This piece carries a small telescope above its stand, turning on the stand's hub and letting the telescope tilt. Heights are from the hub's rim; the turning axis is the centre.

- The hub's rim is 29.2 mm inside and 32.5 mm outside. Inside it is a trough 7.3 mm deep, round a 24.8 mm core. The core's deck is at −1 mm, 2 mm thick, with a 7.6 mm hole.
- A 20 mm washer on a 3.5 mm screw retains the piece from below, with 0.8 mm under the deck for a wave washer.
- The telescope's mount has two ears, 14.1 mm apart, on an M5 bolt. Its jaws, parted by a 3 mm slit on the middle plane, lie 7.8 mm above the bolt, and the telescope's axis 33 mm above it.
- Tilt: at least 20° down to 55° up, with firm stops.
- The telescope reaches 211 mm behind the bolt, with a 13 mm radius. It must clear 10 mm legs that start 27.5 mm out at −13.5 mm and slope outward at 30°.
- Loads: 50 N down; 1.1 N m held by friction at the bolt.
- 50,000 a year.

The rear of the telescope swings down toward the legs, so the post leans back and puts the bolt 13 mm behind the turning axis. At the upper stop, 64°, the telescope clears a leg by about 10 mm; over the centre it would touch. A heel on the head makes that stop, and the post's front slope makes the lower one at 44° down.

It is an ABS moulding, parted on its middle plane, with 4° of draft on the profile. The cheeks, 14 mm apart, stay flat for the ears. Pockets of 9 mm in both cheeks leave a rim to grip: at 500 N, 2 × 0.3 × 500 × 5.3 mm = 1.6 N m.

A 48 mm plate lies on the hub's rim, and a 29 mm ring, 6.5 mm deep, centres it in the trough. The 3.8 mm boss passes the deck and sets the wave washer's gap. A slide from below hollows the post, leaving a 3 mm web and the screw's boss.

CAD program (FreeCAD, mm):

```python
"""Post. Its origin is under the middle of its plate; x points toward the objective."""

from math import acos, atan2, cos, degrees, hypot, radians, sin, tan

import FreeCAD as App
import Part
from FreeCAD import Vector

DRAFT, SEAT_DRAFT, WALL = 1, 0.6, 2
SLIT = 3
EAR_R = 7.5
JAW_Z = 7.8
BOLT_HOLE = 5.3
PLATE_D, PLATE_RIM, PLATE_T = 48, 2.2, 3.2
POST_W, POST_CROWN, PIVOT = 14, 4, (-13, 30.5)
POST_TOE, POST_KNEE, POST_NECK, POST_BACK = (15.5, 2), (14, 16), (-10, 22), (-15, 2)
TILT_TOP, POST_HEEL, HEAD_POCKET_D, HEAD_WEB = 64, 8, 9, 2.5  # the heel stops the tube short of the legs
POST_WALL, POST_WEB = 1.7, 3
PAN_D = 29
PAN_L = 6.5
PAN_BOSS_D = 7
PAN_PILOT = 2.8
PAN_PILOT_TOP = 23.5
PAN_RING_T = 1.5
WAVE_GAP = 0.8
DECK_SUNK = 1
PAN_BOSS_L = DECK_SUNK + WALL + WAVE_GAP


def lean(length, angle=SEAT_DRAFT):
    """How far a drafted face moves over this length."""
    return length * tan(radians(angle))


def polar(centre, radius, angle):
    return centre[0] + radius * cos(radians(angle)), centre[1] + radius * sin(radians(angle))


def tangent(centre, radius, point, side):
    """The angle on a circle at which a line from the point touches it."""
    dx, dy = point[0] - centre[0], point[1] - centre[1]
    return degrees(atan2(dy, dx) + side * acos(radius / hypot(dx, dy)))


def upright(point, y=0):
    """A point of the side view, at this y."""
    return Vector(point[0], y, point[1])


def polygon(points, y=0):
    """A closed outline in the side view, at this y."""
    return Part.makePolygon([upright(point, y) for point in points + points[:1]])


SLOPE = tangent(PIVOT, EAR_R, POST_KNEE, 1)  # where the post's front runs into its head
HEEL = 90 + TILT_TOP


def make_post_hollow():
    """The room inside the post, open below, round the boss of the pan screw."""
    roof, end = polar(PIVOT, EAR_R - WALL - 0.3, SLOPE), PAN_D / 2 - WALL
    under = lambda x: (x, roof[1] - (x - roof[0]) / tan(radians(SLOPE)))
    outline = polygon(
        [(-end, 0), (end, 0), under(POST_KNEE[0] - WALL - 0.3), under(PIVOT[0] + HEAD_POCKET_D / 2 + POST_WALL),
         (POST_NECK[0] + WALL + 0.3, POST_NECK[1])],
        -POST_W,
    )
    hollow = Part.Face(outline).extrude(Vector(0, 2 * POST_W, 0))

    # the corners of the room are round about the corners of this core
    x, y = end - WALL, POST_W / 2 - POST_WALL - WALL
    core = Part.makePolygon([Vector(-x, -y, 0), Vector(x, -y, 0), Vector(x, y, 0), Vector(-x, y, 0), Vector(-x, -y, 0)])
    floor = core.makeOffset2D(WALL)
    ceiling = core.makeOffset2D(WALL - lean(PLATE_D)).translated(Vector(0, 0, PLATE_D))
    room = Part.makeLoft([floor, ceiling], True, True)

    foot, top = POST_WEB / 2, POST_WEB / 2 + lean(PLATE_D)
    web = Part.Face(
        polygon([(-foot, 0), (foot, 0), (top, PLATE_D), (-top, PLATE_D)], -POST_W / 2)
    ).extrude(Vector(0, POST_W, 0))
    boss = Part.makeCone(PAN_BOSS_D / 2, PAN_BOSS_D / 2 + lean(PLATE_D), PLATE_D)
    boss.rotate(Vector(0, 0, 0), Vector(0, 0, 1), 90)
    return hollow.common(room).cut(web).cut(boss)


stop = polar(PIVOT, JAW_Z + lean(SLIT / 2, POST_CROWN), HEEL)
heel = polar(stop, POST_HEEL, HEEL + 90)
brow, nape = polar(PIVOT, EAR_R, SLOPE), polar(PIVOT, EAR_R, HEEL - 10)
crown = Part.Arc(upright(brow), upright(polar(PIVOT, EAR_R, 90)), upright(nape)).toShape()
rest = Part.makePolygon([
    upright(point)
    for point in (nape, stop, heel, polar(PIVOT, EAR_R, 250), POST_NECK, POST_BACK, POST_TOE, POST_KNEE, brow)
])
side = Part.Wire([crown] + rest.Edges)
cheek = side.makeOffset2D(-lean(POST_W / 2, POST_CROWN), join=2).translated(Vector(0, -POST_W / 2, 0))
half = Part.makeLoft([side, cheek], True, True)
post = half.fuse(half.mirror(Vector(0, 0, 0), Vector(0, 1, 0)))
post = post.makeFillet(0.9, [
    edge for edge in post.Edges
    if abs(edge.CenterOfMass.y) > POST_W / 2 - 0.01 and edge.CenterOfMass.z > PLATE_T
])

# the plate, with the ring that turns in the hub, and the boss of the pan screw
inner = PAN_D / 2 - PAN_RING_T
plate = Part.Face(polygon([
    (0, -PAN_BOSS_L),
    (PAN_BOSS_D / 2 - lean(PAN_BOSS_L, DRAFT), -PAN_BOSS_L),
    (PAN_BOSS_D / 2, 0),
    (inner, 0),
    (inner + lean(PAN_L), -PAN_L),
    (PAN_D / 2 - lean(PAN_L), -PAN_L),
    (PAN_D / 2, 0),
    (PLATE_D / 2, 0),
    (PLATE_D / 2, PLATE_RIM),
    (0, PLATE_T),
])).revolve(Vector(0, 0, 0), Vector(0, 0, 1), 360)
plate = plate.makeFillet(1.2, [
    edge for edge in plate.Edges
    if all(abs(vertex.Z - PLATE_RIM) < 1e-5 for vertex in edge.Vertexes)
])
post = post.fuse(plate)
post = post.cut(make_post_hollow())
post = post.cut(Part.makeCylinder(PAN_PILOT / 2, PAN_BOSS_L + PAN_PILOT_TOP, Vector(0, 0, -PAN_BOSS_L)))


def make_slot(radius, y):
    """The outline of the slot that runs from the pivot out of the head's pocket."""
    angle = HEEL + 45
    end = polar(PIVOT, HEAD_POCKET_D / 2 + 3 / 2, angle)
    a, b = polar(PIVOT, radius, angle - 90), polar(end, radius, angle - 90)
    c, d = polar(end, radius, angle + 90), polar(PIVOT, radius, angle + 90)
    return Part.Wire([
        Part.makeLine(upright(a, y), upright(b, y)),
        Part.Arc(upright(b, y), upright(polar(end, radius, angle), y), upright(c, y)).toShape(),
        Part.makeLine(upright(c, y), upright(d, y)),
        Part.makeLine(upright(d, y), upright(a, y)),
    ])


# the head is cored from both cheeks, so that the ears grip its rim
web_face = -HEAD_WEB / 2
pocket = Part.makeCone(
    HEAD_POCKET_D / 2, HEAD_POCKET_D / 2 + lean(POST_W / 2), POST_W / 2, upright(PIVOT, web_face), Vector(0, -1, 0)
)
slot = Part.makeLoft(
    [make_slot(3.2 / 2, web_face), make_slot(3.2 / 2 + lean(POST_W / 2), web_face - POST_W / 2)], True, True
)
pocket = pocket.fuse(slot).removeSplitter()
post = post.cut(pocket).cut(pocket.mirror(Vector(0, 0, 0), Vector(0, 1, 0)))
post = post.cut(Part.makeCylinder(BOLT_HOLE / 2, POST_W, upright(PIVOT, -POST_W / 2), Vector(0, 1, 0)))

result = post.removeSplitter()
Part.show(result)
```
